The drone's battery needs a carrier, which is first fitted with the pack strapped on and then stays in when packs are changed. Design it, two a year.

The pack measures 56 × 96 × 60 mm high and weighs 750 g; the 96 mm runs along y. Everything passes down through an octagonal opening 110 mm across flats, whose flats face x and y. Below, four posts with M3 threads stand at (±36, ±30) from the opening's centre, and their tops are your datum height. Electronics below the pack reach to 4 mm under that height, and plugs at (±44, ±18) stand 2 mm above it. Screws are driven from above, beside the pack.

Two hook-and-loop straps, 16 mm wide and 1.2 mm thick, go round the pack at y = ±15. They mustn't get lost when the pack is out. Landings reach 19 g, and the pack must not shift in flight.

At 19 g the pack presses down with 140 N, or 35 N at each post. The floor is 3.8 mm thick, and its lugs are 12 mm wide: 35 N × 8 mm / 29 mm³ is about 10 MPa, easy for PETG. Printed solid on its floor, it needs no supports.

The opening sets the outline. With square corners the floor, 61.2 × 101.2 mm, would foul the octagon's slanted sides: half width and half length add up to 81.2 mm, and 77.8 is the most that passes. Cutting the corners by 5 mm brings that to 76.2.

Walls 12 mm high stand 1 mm clear of the pack and stop it from sliding. They are broken where the straps rise. The straps run through closed slots, 2 × 17 mm, which stop them from slipping off sideways. They could still be drawn out by an end, so each is glued to the underside of the floor and stays on the tray. Only one strap thickness hangs below the floor, 2.8 mm clear of the electronics.

CAD program (build123d, mm):

```python
"""Battery tray."""

from build123d import *

M3_CLEAR = 3.4
POSTS = [(x, y) for x in (-36, 36) for y in (-30, 30)]
TRAY_T = 3.8
TRAY_WALL = 12
TRAY_WALL_T = 1.6
TRAY_PLAY = 1
BATTERY = (56, 96, 60)
STRAPS = (-15, 15)
STRAP_W = 16
TRAY_CORNER, TRAY_TABS, STRAP_SLOT, STRAP_BAR = 5, [(0, 11), (-33, 18), (33, 18)], 2, 3  # its corners are cut to pass the hatch

width, length = BATTERY[0] + 2 * TRAY_PLAY, BATTERY[1] + 2 * TRAY_PLAY
slots = [(s * (BATTERY[0] + STRAP_SLOT) / 2, y) for s in (-1, 1) for y in STRAPS]
with BuildPart() as tray:
    with BuildSketch() as floor:
        Rectangle(width + 2 * TRAY_WALL_T, length + 2 * TRAY_WALL_T)
        chamfer(floor.vertices(), TRAY_CORNER)
        RectangleRounded(BATTERY[0] + 2 * (STRAP_SLOT + STRAP_BAR), 2 * POSTS[-1][1], 1)
        for x, y in POSTS:
            SlotCenterPoint((x * 0.88, y), (x, y), 12)
        with Locations(*POSTS):
            Circle(M3_CLEAR / 2, mode=Mode.SUBTRACT)
        with Locations((0, -37), (0, 37)):
            RectangleRounded(36, 12, 3, mode=Mode.SUBTRACT)
        with Locations(*slots):  # closed slots keep the straps from slipping off sideways; glue under the floor holds them endwise
            Rectangle(STRAP_SLOT, STRAP_W + 1, mode=Mode.SUBTRACT)
    extrude(amount=TRAY_T)
    with BuildSketch():  # walls
        for s in (-1, 1):
            with Locations((0, s * (length + TRAY_WALL_T) / 2)):
                Rectangle(width - 2 * TRAY_CORNER, TRAY_WALL_T)
            for y, run in TRAY_TABS:
                with Locations((s * (width + TRAY_WALL_T) / 2, y)):
                    Rectangle(TRAY_WALL_T, run)
    extrude(amount=TRAY_T + TRAY_WALL)

result = tray.part
```
